The tilt cylinder of our glass lifter hangs by its rear eye from a steel shelf. Design one ear; two of them hold the eye's pin between them.

With the pin's axis as datum: the shelf's underside is 18 mm above, and the shelf is 40 mm wide. The pin is 16 mm across. The eye is 19 mm wide, and the flat end of the barrel lies 21 mm below the axis. From 17 mm below the axis the eye's foot widens, to 30 mm at the barrel. The cylinder swings up to 14° from the vertical in the plane of the ear.

It pushes with 1.87 kN and pulls with 1.68 kN, shared by the two ears. The pair's bores must line up, though the shelf belongs to a welded upright too long for the mill. Eighty ears a year.

The barrel swings close under the ear, so the lower end is a 16 mm radius about the pin. That keeps 5 mm from the barrel's end at every angle, and 1 mm from where the eye's foot begins to widen. Upward the sides spread to the shelf's full 40 mm, for the longest weld.

The ear is 10 mm S235, cut by laser. A pull of 0.84 kN on the 8 mm of steel at each side of the hole gives 5 MPa. The pin presses the bore with 0.94 kN / (16 × 10 mm²) = 6 MPa. The thickness is thus generous in strength; it gives the pin a long seat.

Welding will move the ears a little. The 16 mm holes are therefore reamed through both after welding, which a hand reamer can do without the mill. The part is drawn as reamed; the laser must cut the holes at 15.7 mm, to leave the reamer something to cut, and a close-fitting bar through both ears keeps them in line during welding. Small chamfers at both mouths help the pin in.

The part in build123d (millimetres):

```python
"""Cylinder ear."""

from math import acos, atan2, cos, hypot, pi, sin
from build123d import *

LEAD_IN = 0.5  # chamfer on bores and shaft ends
EYE_PIN = 16
CYLINDER_TOP = 312
SHELF_Z = 330
SHELF_W = 40
EAR_T = 10
X, Y, Z = Vector(1, 0, 0), Vector(0, 1, 0), Vector(0, 0, 1)
LOW = (Align.CENTER, Align.CENTER, Align.MIN)


def facing(point, way, across=None):
    """A place whose z points along way."""
    way = Vector(way)
    return Location(Plane(origin=Vector(point), z_dir=way, x_dir=across or (Y if abs(way.X) > 0.9 else X)))


def belt(*circles):
    """The outline that a belt makes round circles (x, y, r), listed anticlockwise; r = 0 is a corner."""
    pairs = list(zip(circles, circles[1:] + circles[:1]))
    normals = [atan2(b[1] - a[1], b[0] - a[0]) - acos((a[2] - b[2]) / hypot(b[0] - a[0], b[1] - a[1])) for a, b in pairs]
    rim = lambda c, t: Vector(c[0] + c[2] * cos(t), c[1] + c[2] * sin(t))
    edges = []
    for k, (a, b) in enumerate(pairs):
        wrap = (normals[k] - normals[k - 1]) % (2 * pi)
        if a[2]:
            edges.append(Edge.make_three_point_arc(*(rim(a, normals[k - 1] + wrap * f) for f in (0, 0.5, 1))))
        edges.append(Edge.make_line(rim(a, normals[k]), rim(b, normals[k])))
    return Face(Wire(edges))


def holes(d, places):
    with Locations(*places):
        Hole(d / 2)


def reamed(d, places, top, low=0):
    """Through holes along z with a lead-in at both mouths."""
    holes(d, places)
    for z, way in ((top, -Z), (low, Z)):
        with Locations(*[facing((x, y, z), way) for x, y in places]):
            Cone(d / 2 + LEAD_IN, d / 2, LEAD_IN, align=LOW, mode=Mode.SUBTRACT)


rise = SHELF_Z - CYLINDER_TOP
with BuildPart() as part:
    with BuildSketch():
        add(belt((0, 0, EYE_PIN), (SHELF_W / 2, rise, 0), (-SHELF_W / 2, rise, 0)))
    extrude(amount=EAR_T)
    reamed(EYE_PIN, [(0, 0)], EAR_T)

result = part.part
```
